At the tail of a toy car, a round bush lies on the rear cowl, and both must be held to the frame behind them. This part does the holding. A child pushes it in by hand as the last step there.

Measured inward along its axis from the bush's outer face:

- Bush: face 11.8 mm across, bore 4.9 mm, 3.5 mm deep.
- Frame: a 4.14 mm hole from 3.6 to 8.1 mm deep, formed between two frame halves that are already screwed together. Behind it is open space.

The joint sees knocks and an occasional tug on the cowl, indoors. We need 60,000 a year, in the white of the body.

A push by hand and open space behind the hole suit a snap shank. The plug is injection moulded in ABS, parted under its head, with two slides forming the shank behind the barbs.

The shank is 4 mm across and split by a slot about 1.7 mm wide. The barbs begin 8.2 mm below the head, which leaves 0.1 mm behind the frame. Each barb stands out 0.42 mm, so its prong bends 0.35 mm in the 4.14 mm hole. The slot runs right up to the head, and the prongs are therefore 8.2 mm long: 1.5 × 1.26 × 0.35 / 8.2² = 1% strain, which ABS takes.

The head is 10 mm across, so it rests on the bush's face and not in its bore. It is 2.6 mm high, with a shallow recess crossed by a bar.

The part in CadQuery (millimetres):

```python
"""Tail plug."""

import math
import cadquery as cq

DRAFT = 0.6  # degrees, on the shank and its slot


def rise(run, angle):
    return run * math.tan(math.radians(angle))


SHANK, PRONG, PRONG_BARB = 4, 8.2, 0.42  # the shank's diameter, the length of its prongs up to the barbs, and how far each barb stands out


def half_section(*points, y=0):
    """A round piece, revolved about the upright axis through (0, y): points are (radius, z)."""
    return (
        cq.Workplane("XZ", origin=(0, y, 0))
        .polyline(points)
        .close()
        .revolve(360, (0, 0, 0), (0, 1, 0))
    )


def split_shank(length):
    """A split shank below z = 0; the barbs of its two prongs begin at that length"""
    r = SHANK / 2
    shank = half_section((0, -length), (r, -length), (r + rise(length, DRAFT), 0), (0, 0))
    for side in (-1, 1):
        tip = -length - 1.7
        shank = shank.union(
            half_section((0, tip), (r - rise(1.7, 18), tip), (r, -length), (0, -length), y=side * PRONG_BARB)
        )
    slit = (
        cq.Workplane("XY", origin=(0, 0, -length - 2))
        .rect(6, 1.7)
        .extrude(PRONG + 2, taper=DRAFT)
    )
    return shank.cut(slit)


def slotted_head(d, top):
    """The recess in the plug's head, with a bar left across it."""
    recess = half_section(
        (0, top - 0.9), (d / 2 - rise(1.4, 8), top - 0.9), (d / 2, top + 0.5), (0, top + 0.5)
    )
    bar = (
        cq.Workplane("XY", origin=(0, 0, top - 1.2))
        .rect(1.6, 2 * d)
        .extrude(2.2, taper=3)
    )
    return recess.cut(bar)


plug = (
    half_section((0, 2.6), (4.5, 2.6), (4.9, 2.2), (5, 0), (0, 0))
    .union(split_shank(PRONG))
    .cut(slotted_head(7.8, 2.6))
)

result = plug
```
